The output of a strain wave gear has to turn a floating coupling disc. Design the piece that joins them.

Datum is the gear's output face: 48 mm across, with an 11 mm centre hole and four M5 threads, 9 mm deep, on a 27 mm circle. The bronze disc's near face lies 14 mm above it. Across that face runs a slot 8 mm wide and 8.5 mm deep, in which our piece must slide sideways, because gear and screw are never quite in line. When the leg is assembled the disc is dropped on blind and may be 1 mm off centre.

Heads of other screws stand around the gear; stay inside 50 mm diameter. Torque is 13 Nm, either way, at up to 30 rpm, greased, from −20 to +40 °C. Make six a year.

The hub needs a true pilot and face for the gear and a hard-wearing tongue for the disc. It is turned from 42CrMo4 bar, with pilot, seating face and outside in one chucking, and the tongue is milled afterwards.

At 40 mm diameter it clears the neighbouring screw heads by 5 mm. A 10.96 mm pilot, 2.5 mm long, centres it. The body is 14 mm thick, so its end face meets the disc.

The tongue crosses the full 40 mm. It is 7.9 mm wide, for 0.1 mm of play, and 8 mm high, so it stays 0.5 mm off the slot's floor. At 13 Nm each half presses with about 500 N, some 4 MPa on average. A 1 mm lead-in on each flank helps the disc drop on.

The four M5 sit at 45° to the tongue, in counterbores 9.5 mm wide and 5.5 mm deep. Their heads lie below the disc and clear of the tongue.

CAD program (FreeCAD, mm):

```python
"""Drive hub."""

import FreeCAD as App
import Part
from FreeCAD import Vector
import math

CLEAR = {5: 5.5}  # ISO 273 medium
FIT = 0.04  # play of a pilot, taken off the shaft
EASY_FIT = 0.1  # the same for a tube's register and a coupling's tongue
EDGE = 0.5  # lead-in chamfer


def polar(r, angle):
    return r * math.cos(math.radians(angle)), r * math.sin(math.radians(angle))


def circle_of(count, d, start=0):
    return [polar(d / 2, start + 360 * k / count) for k in range(count)]


OUTPUT_PILOT_D = 11
OUTPUT_PILOT_H = 2.5
OUTPUT_SCREWS = circle_of(4, 27, 45)
HUB_D = 40
HUB_H = 14
HUB_SINK = 5.5
HUB_SINK_D = 9.5
TONGUE_W = 8
TONGUE_H = 8
FLANK_LEAD_IN = 1


def spin(points):
    """Revolves a half section of (radius, z) corners about Z."""
    corners = [Vector(r, 0, z) for r, z in points]
    section = Part.Face(Part.makePolygon(corners + corners[:1]))
    return section.revolve(Vector(0, 0, 0), Vector(0, 0, 1), 360)


def turn():
    """The turned body, with a lead-in on each outer edge."""
    pilot_r, hub_r, end = (OUTPUT_PILOT_D - FIT) / 2, HUB_D / 2, HUB_H + TONGUE_H
    return spin([
        (0, -OUTPUT_PILOT_H),
        (pilot_r - EDGE, -OUTPUT_PILOT_H),
        (pilot_r, -OUTPUT_PILOT_H + EDGE),
        (pilot_r, 0),
        (hub_r - EDGE, 0),
        (hub_r, EDGE),
        (hub_r, end - EDGE),
        (hub_r - EDGE, end),
        (0, end),
    ])


def drill(body):
    """Counterbored clearance holes for the output screws."""
    holes = []
    for x, y in OUTPUT_SCREWS:
        holes.append(Part.makeCylinder(CLEAR[5] / 2, HUB_H, Vector(x, y, 0)))
        holes.append(Part.makeCylinder(HUB_SINK_D / 2, HUB_SINK, Vector(x, y, HUB_H - HUB_SINK)))
    return body.cut(holes)


def tongue(body, root, tip):
    """Leaves a tongue along X, with a lead-in on each flank, for a slot of the coupling disc."""
    flank, shoulder = (TONGUE_W - EASY_FIT) / 2, tip - FLANK_LEAD_IN
    points = [(flank, root), (HUB_D, root), (HUB_D, tip), (flank - FLANK_LEAD_IN, tip), (flank, shoulder)]
    corners = [Vector(-HUB_D, y, z) for y, z in points]
    side = Part.Face(Part.makePolygon(corners + corners[:1])).extrude(Vector(2 * HUB_D, 0, 0))
    return body.cut([side, side.mirror(Vector(0, 0, 0), Vector(0, 1, 0))])


def make_drive_hub():
    hub = turn()
    hub = tongue(hub, HUB_H, HUB_H + TONGUE_H)
    hub = drill(hub)
    return hub.removeSplitter()


result = make_drive_hub()
Part.show(result)
```
